Design the housing of a swinging gearbox arm that carries the right drive wheel of a robot vacuum cleaner. Measure from the pivot, which is also the motor's axis, and from the case's inboard face. The motor, 24.4 mm across with two M3 holes 17 mm apart, sits inboard; round it the arm turns in a 27.8 mm seat in the body, 17.9 to 20.1 mm inboard. Two 2 mm gear pins stand 14 and 31.4 mm along the arm, and a bronze bush of 8 mm outside diameter and 6 mm length carries the axle at 51 mm. The gears fill 2.2 to 10.8 mm outboard, the largest being 31.8 mm across at the axle. A spring pulls with 10 N, 34 mm above the pivot, and the wheel carries 10 N. The wheel, 66 mm across, trails behind the pivot and turns inboard, 0.9 mm off the case; round the axle its hub stands back to 5.2 mm, over a width of 12.9 mm. The wheel can drop by 31°, until an edge of the body 15.2 mm behind the pivot and 24.4 mm above it stops the arm. In the last of the drop the arm must press a switch's lever rearward, until its tip lies 4.7 mm behind the pivot; the tip is 25.4 to 29.2 mm above the pivot and reaches 5.1 mm outboard. A separate cover closes the outboard side. Hair and dust surround it; 60,000 a year.

Gear centres, motor and pivot all depend on this one piece, so I want stiffness more than looks: nylon with 30 % glass, injection moulded. It is a tray 11.2 mm deep with 1.8 mm walls, wide enough at the tail to clear the largest gear by about 0.6 mm.

A sleeve round the motor doubles as the journal. It is 27.4 mm outside, which gives 0.2 mm of play a side, and 25.1 mm inside at its mouth. The arm therefore needs no separate pivot at that end, and the motor stays on the axis.

The spring hooks on a horn 3 mm thick. Its 10 N bends the horn with about 190 N·mm where it leaves the case, and a width of 13 mm there keeps the stress near 2 MPa. Pins and bush are pressed into bosses, and four screw bosses take the cover.

The model, in FreeCAD:

```python
"""Right arm case, drawn as the left one and mirrored at the end.

x runs from the pivot back to the axle and z outboard; up is y as drawn, and -y once mirrored. With the wheel on the floor, x climbs by 4.5 degrees.
"""

import math
import FreeCAD as App
import Part
from FreeCAD import Vector

SIDES = (-1, 1)


def polar(radius, angle, centre=(0, 0)):
    return centre[0] + radius * math.cos(math.radians(angle)), centre[1] + radius * math.sin(math.radians(angle))


def turn(point, angle, centre=(0, 0)):
    """A point swung about a centre."""
    u, v = point[0] - centre[0], point[1] - centre[1]
    return polar(math.hypot(u, v), math.degrees(math.atan2(v, u)) + angle, centre)


THIN_WALL = 1.8
DRAFT = 0.6                     # on ribs, bosses and inner walls
GATE_ROOM, GATE_LOBE = 0.8, 3.8                         # room over the vestige of a gate; radius at which a gear is gated beside its hub
THIN_CORNER = 0.8
PLAY = 0.2                      # a side, between mouldings that move
PRESS, PIN_PRESS = 0.05, 0.014  # interference of a bush or hub, and of a steel pin; each is also trapped or knurled
TINY, SMALL, MEDIUM, LARGE = 1.7, 2.2, 2.6, 2.9         # thread-forming screws
PILOT = {TINY: 1.35, SMALL: 1.75, MEDIUM: 2.1, LARGE: 2.3}
BOSS = {TINY: 3.8, SMALL: 4.6, MEDIUM: 5.6, LARGE: 6.6}
WHEEL_R = 33
WHEEL_STAGES = ((0.5, 12, 44), (0.6, 12, 46), (0.7, 12, 44))          # module, pinion, wheel
ARM_AXES = [sum(m * (a + b) / 2 for m, a, b in WHEEL_STAGES[:k]) for k in range(4)]
ARM = ARM_AXES[-1]
SADDLE = 29                     # height of the arm's pivot above the floor
ARM_RISE = math.degrees(math.asin((WHEEL_R - SADDLE) / ARM))
ARM_X, ARM_DEPTH, ARM_NOSE, ARM_TAIL = 123.4, 11.2, 14.6, 18.4
ARM_SCREWS = [(u, side * v) for u, v in ((20.5, 13), (39.5, 15)) for side in SIDES]
INNER_ROW, OUTER_ROW = (2.2, 6.8), (7.2, 10.8)          # the two planes of gears in the arm
SLEEVE_R = 13.7
SLEEVE_LENGTH = 21
HORN_Y, HORN_Z, HORN_T = (-0.5, 7), 34, 3
AXLE_BUSH = (5, 8, 6)
BUSH_PLAY = 0.04
AXLE_D = AXLE_BUSH[0] - BUSH_PLAY
AXLE_Z = (-10.9, -5.2, INNER_ROW[0], OUTER_ROW[0], 14.7)        # end, wheel square, gear square, step, end
WELL_X = (105.5, 139)
TRIP_AT, TRIP_D, TRIP_END = (12, 26), 3.2, 2.6          # the peg on the horn that works the switch in the last of the drop
GEAR_PIN = 2
WHEEL_MOTOR, WHEEL_MOTOR_HOLES = (24.4, 30.8, 6.4), 17  # can diameter, length, boss


def disc(diameter, start, end, at=(0, 0), draft=0):
    """A round prism from level start to level end, with walls that lean in by draft."""
    height, radius = abs(end - start), diameter / 2
    base, way = Vector(at[0], at[1], start), Vector(0, 0, math.copysign(1, end - start))
    if draft:
        return Part.makeCone(radius, radius - height * math.tan(math.radians(draft)), height, base, way)
    return Part.makeCylinder(radius, height, base, way)


def rounded(first, second, level):
    """A closed wire of two arcs, each given by three points, and the lines that join them."""
    a, b = ([Vector(x, y, level) for x, y in arc] for arc in (first, second))
    return Part.Wire([Part.Arc(*a).toShape(), Part.LineSegment(a[2], b[0]).toShape(),
                      Part.Arc(*b).toShape(), Part.LineSegment(b[2], a[0]).toShape()])


def slot(start, end, width, level):
    angle, r = math.degrees(math.atan2(end[1] - start[1], end[0] - start[0])), width / 2
    return rounded([polar(r, angle + a, end) for a in (-90, 0, 90)],
                   [polar(r, angle + a, start) for a in (90, 180, 270)], level)


def link(near, far, span, level):
    """Two circles, at the origin and span along x, with the tangents that join them."""
    angle = math.degrees(math.acos((near - far) / span))
    nose = [polar(near, angle), (-near, 0), polar(near, -angle)]
    tail = [polar(far, -angle, (span, 0)), (span + far, 0), polar(far, angle, (span, 0))]
    return rounded(nose, tail, level)


def arm_outline(less, level):
    return link(ARM_NOSE - less, ARM_TAIL - less, ARM, level)


def arm_prism(less, start, end):
    """The arm's outline, at its size on level start, carried to level end with walls that lean in."""
    lean = abs(end - start) * math.tan(math.radians(DRAFT))
    return Part.makeLoft([arm_outline(less, start), arm_outline(less + lean, end)], True, True)


def hollow(room, bottom, radius):
    """A drafted room with a radius round its bottom."""
    return room.makeFillet(radius, [e for e in room.Edges if abs(e.CenterOfMass.z - bottom) < 0.001])


def bore(diameter, mouth, bottom, at=(0, 0), lead=0.3, land=None):
    """A seat for a pin, bush or shaft, with a lead-in at its mouth. With a land, only so much at the bottom is straight."""
    way, r = math.copysign(1, bottom - mouth), diameter / 2
    wide = r + (0.02 * (abs(bottom - mouth) - land) if land else 0)
    taper = [(r, bottom - way * land)] if land else []
    section = [(0, mouth), (wide + lead, mouth), (wide, mouth + way * lead), *taper, (r, bottom), (0, bottom), (0, mouth)]
    face = Part.Face(Part.makePolygon([Vector(at[0] + x, at[1], z) for x, z in section]))
    return face.revolve(Vector(at[0], at[1], 0), Vector(0, 0, 1), 360)


def horn_outline():
    """The spring hook, in forward and upward distances from the arm's pivot."""
    back, front = HORN_Y
    return [(-8, 10.5), (back, HORN_Z - 5.5), (back, HORN_Z + 4.5), (front, HORN_Z + 4.5), (front, HORN_Z + 2.3),
            (front - 2.5, HORN_Z + 1.2), (front - 2.5, HORN_Z - 1.2), (front, HORN_Z - 3), (front, 11.5)]


def gate_track(pin):
    """The ring round a pin's boss that the gate of its gear sweeps."""
    bottom = INNER_ROW[0] - GATE_ROOM
    return disc(2 * GATE_LOBE + 2.4, bottom, THIN_WALL, pin).cut(disc(5, bottom, THIN_WALL, pin))


def make_left_arm_case():
    pins, axle = [(u, 0) for u in ARM_AXES[1:3]], (ARM, 0)
    case = arm_prism(0, ARM_DEPTH, 0)
    case = case.cut(hollow(arm_prism(THIN_WALL, ARM_DEPTH, THIN_WALL), THIN_WALL, THIN_CORNER))

    horn_root, up = ARM_DEPTH - HORN_T, Vector(0, 0, HORN_T)
    corners = [Vector(*turn((-y, z), -ARM_RISE), horn_root) for y, z in horn_outline()]
    horn = Part.Face(Part.makePolygon(corners + corners[:1])).extrude(up)
    horn = horn.cut(Part.Face(arm_outline(1, horn_root)).extrude(up))
    ear, trip = (turn((-y, z), -ARM_RISE) for y, z in ((HORN_Y[1] - 3, TRIP_AT[1] - 6), TRIP_AT))
    lug = Part.Face(slot(ear, trip, TRIP_D + 1.6, horn_root)).extrude(up)
    peg = disc(TRIP_D + 0.1, horn_root, TRIP_END, trip, draft=1)
    case = case.fuse(horn).fuse(lug).fuse(peg).removeSplitter()

    # Sleeve round the motor: the arm's inner journal
    shoulder = WELL_X[0] + PLAY - ARM_X
    case = case.fuse(disc(2 * ARM_NOSE - 0.3, 0, shoulder, draft=DRAFT))
    case = case.fuse(disc(2 * SLEEVE_R, shoulder, -SLEEVE_LENGTH, draft=1)).removeSplitter()
    case = case.cut(hollow(disc(WHEEL_MOTOR[0] + 0.7, -SLEEVE_LENGTH, 0, draft=DRAFT), 0, THIN_CORNER))
    case = case.cut(disc(WHEEL_MOTOR[2] + 0.1, 0, THIN_WALL))
    for side in SIDES:
        case = case.cut(disc(3.2, 0, THIN_WALL, (0, side * WHEEL_MOTOR_HOLES / 2)))

    # Seats for the gear pins and the axle bush, screw bosses
    for pin in pins:
        case = case.fuse(disc(5, THIN_WALL, INNER_ROW[0] - 0.1, pin))
    case = case.fuse(disc(5, 0, -0.7, pins[1])).removeSplitter()
    case = case.cut(gate_track(pins[0]))
    for pin in pins:
        case = case.cut(bore(GEAR_PIN - PIN_PRESS, INNER_ROW[0] - 0.1, 0.3, pin))

    case = case.fuse(disc(12, 0, AXLE_Z[1] + PLAY, axle, draft=DRAFT)).removeSplitter()
    root = [e for e in case.Edges if isinstance(e.Curve, Part.Circle) and abs(e.Curve.Radius - 6) < 0.001
            and e.Curve.Center.distanceToPoint(Vector(ARM, 0, 0)) < 0.001]
    case = case.makeFillet(THIN_CORNER, root)
    case = case.fuse(disc(9, THIN_WALL, INNER_ROW[0] - PLAY, axle)).removeSplitter()
    case = case.cut(bore(AXLE_BUSH[1] - PRESS, AXLE_Z[1] + PLAY, AXLE_Z[1] + PLAY + AXLE_BUSH[2], axle, land=2.8))
    case = case.cut(disc(AXLE_D + 0.6, 1, INNER_ROW[0], axle))

    for screw in ARM_SCREWS:
        case = case.fuse(disc(BOSS[SMALL] - 0.1, THIN_WALL, ARM_DEPTH, screw, draft=DRAFT))
    case = case.removeSplitter()
    for screw in ARM_SCREWS:
        case = case.cut(disc(PILOT[SMALL], ARM_DEPTH, 3, screw, draft=DRAFT))
    return case.removeSplitter()


part = make_left_arm_case()

result = part.mirror(Vector(0, 0, 0), Vector(0, 1, 0))
Part.show(result)
```
